- One of two arms that carry a tilting instrument plate. This one must stay locked to the tilt shaft and also end the travel.
- Datum: the tilt axis, and the flat side of the housing (x = 0, outward positive).
- Shaft end: 6 mm round, from x 0.6 to 10.5; it may be drilled.
- Bearing beside it: the inner ring, 10 mm across, ends at x 0.8. Its outer ring must not be touched. An O-ring of 1.8 mm cord and 16 mm bore lies round it.
- Plate: underside 32 above the axis, 25.4 deep, with 3.4 mm holes 7.5 before and behind the axis at x 6.
- Two 3 mm stop pegs stand out to x 4.5, at (18.6 behind, 0.6 above) and (18.6 in front, 12.5 below). Working travel is 31° back and 80° forward.
- Torque up to 6.4 N m, when someone pushes the load. Ten a year.

The arm needs a positive lock, so a 2 mm spring pin crosses arm and shaft. At 6.4 N m each of its two shear planes takes 6.4 / 0.006 = 1,070 N, together 2.1 kN against the 2.8 kN of a heavy-duty pin.

The piece is milled from 6061-T6, 9 mm thick and 25.4 mm wide like the plate. That width also sets the stops: its straight sides meet the pegs at 38° back and 85° forward, just outside the working travel. The lower end is round about the axis. Square corners would swing at 18 mm and strike the rear peg, whose near side is at 17.1 mm.

The inner face stands 1.5 mm off the housing and squeezes the O-ring by 0.3 mm. From it a boss of 9.8 mm reaches 0.7 mm further and bears on the inner ring alone. Two M3 threads, 8 mm deep, take the plate.

CAD program (CadQuery, mm):

```python
"""Pinned bracket. Here x = 0 is its inner face, 1.5 mm off the housing, so the brief's x is 1.5 more; z = 0 is the tilt axis."""

import math
import cadquery as cq

BOTH = (-1, 1)
THREADS = {3: (0.5, 2.5)}  # pitch, tap drill
EDGE = 0.4  # broken edges of milled pieces
LEAD_IN = 0.3  # mouths of seats, ends of shafts
DRILL_POINT = 118
FLANGE_T = 0.8
COLLAR_D = 9.8
SEAL_ROOM = 1.5
BRACKET_W, BRACKET_T, BRACKET_H = 25.4, 9, 32
BOSS_H = SEAL_ROOM - FLANGE_T
STUB_D, PIN_D = 6, 2
PLATE_SCREW_Y = 7.5


def tapped_hole(d, depth):
    """The room that a tapped hole takes, down from the origin."""
    pitch, drill = THREADS[d]
    r, core = d / 2, drill / 2
    deep = depth + 2 * pitch  # how deep the drill's full diameter goes ahead of a tap
    tip = deep + core / math.tan(math.radians(DRILL_POINT / 2))
    return (
        cq.Workplane("XZ")
        .polyline([(0, 0), (r, 0), (r, -depth), (core, -depth), (core, -deep), (0, -tip)])
        .close()
        .revolve(360, (0, 0), (0, 1))
    )


leg = (
    cq.Workplane("YZ")
    .moveTo(-BRACKET_W / 2, 0)
    .threePointArc((0, -BRACKET_W / 2), (BRACKET_W / 2, 0))
    .lineTo(BRACKET_W / 2, BRACKET_H)
    .lineTo(-BRACKET_W / 2, BRACKET_H)
    .close()
    .extrude(BRACKET_T)
    .faces("<X or >X")
    .edges()
    .chamfer(EDGE)
)

# bears on the inner ring alone
leg = leg.union(cq.Workplane("YZ").circle(COLLAR_D / 2).extrude(-BOSS_H))

stub_hole = cq.Workplane("YZ", origin=(-BOSS_H, 0, 0)).circle(STUB_D / 2).extrude(BRACKET_T + BOSS_H)
leg = leg.cut(stub_hole).faces("<X").edges(cq.selectors.RadiusNthSelector(0)).chamfer(LEAD_IN)

pin_hole = cq.Workplane("XZ", origin=(BRACKET_T / 2, 0, 0)).circle(PIN_D / 2).extrude(BRACKET_W / 2, both=True)
leg = leg.cut(pin_hole)

for s in BOTH:
    leg = leg.cut(tapped_hole(3, 8).translate((BRACKET_T / 2, s * PLATE_SCREW_Y, BRACKET_H)))

result = leg
```
